Staff at a rental desk change a robot's 28 g battery between bouts, and this lid under the robot carries the pack and opens without tools. Its seat in the steel underside is 1 mm deep; with y from the robot's front edge, it is 63 mm wide from y = 22 to 50.2, slants out to 93 mm at 58.9 and ends at 68.9. Three 6 mm magnets are flush with the seat's floor, on the middle line at y = 27 and 41.5 mm to either side at 63.3, and each pulls steel with about 15 N. The ring is 2 mm below, a pocket for a fingernail lies ahead of the front edge, and 300 are needed a year.

The magnets need steel, and a plain steel sheet is then lid, tray and catch in one. DC01, 1 mm thick, fills the seat's depth and lies flush, so nothing hangs into the 2 mm above the ring. It is laser-cut, with no bends.

The outline follows the seat with 0.3 mm of play all round. Its wide rear keys it against sliding and turning, so the magnets only have to hold it up.

They do that with 45 N against well under 1 N of weight. To open it, a nail pulls the front edge down about the rear one: (15 x 41.6 + 30 x 5.3) / 46.3 = 17 N. That is firm, but possible by hand.

The lid weighs about 26 g, low down in the robot.

The part in build123d (millimetres):

```python
"""Hatch."""

from math import radians, tan
from build123d import *

SENSOR_W = 17
SEAT_PLAY = 0.1
DIAGONAL_ANGLE = 30
SIDE_SENSOR_AT = (48.5, 60.3)
NOTCH_FRONT, NOTCH_REAR = (SIDE_SENSOR_AT[1] + s * (SENSOR_W / 2 + SEAT_PLAY) for s in (-1, 1))
CORNER_R = 3.2
OUTER_R = 1.5
WELL_Y = 43
WELL_KNEE_X = 19
BAY_X = 31.5
HATCH_T, HATCH_X, HATCH_Y, HATCH_PLAY = 1, 46.5, 22, 0.3


def both_sides(corners):
    """A face from the corners (x, y, radius) of its +x half, front to rear."""
    corners = [*corners, *((-x, y, r) for x, y, r in reversed(corners))]
    face = Face(Wire.make_polygon([(x, y) for x, y, _ in corners]))
    for x, y, r in corners:
        if r:
            face = face.fillet_2d(r, [face.vertices().sort_by_distance((x, y, 0))[0]])
    return face


def well_side(x):
    """The y of the seat's slanted side at a given x."""
    return WELL_Y + (x - WELL_KNEE_X) * tan(radians(DIAGONAL_ANGLE))


def hatch_seat():
    return both_sides([(BAY_X, HATCH_Y, CORNER_R), (BAY_X, well_side(BAY_X), OUTER_R), (HATCH_X, well_side(HATCH_X), CORNER_R), (HATCH_X, NOTCH_REAR, CORNER_R)])


def hatch_plan():
    seat = hatch_seat()
    with BuildSketch() as plan:
        add(seat)
        offset(amount=-HATCH_PLAY)
    return plan.sketch


plan = hatch_plan()
with BuildPart() as hatch:
    extrude(plan, HATCH_T, dir=(0, 0, 1))

result = hatch.part
```
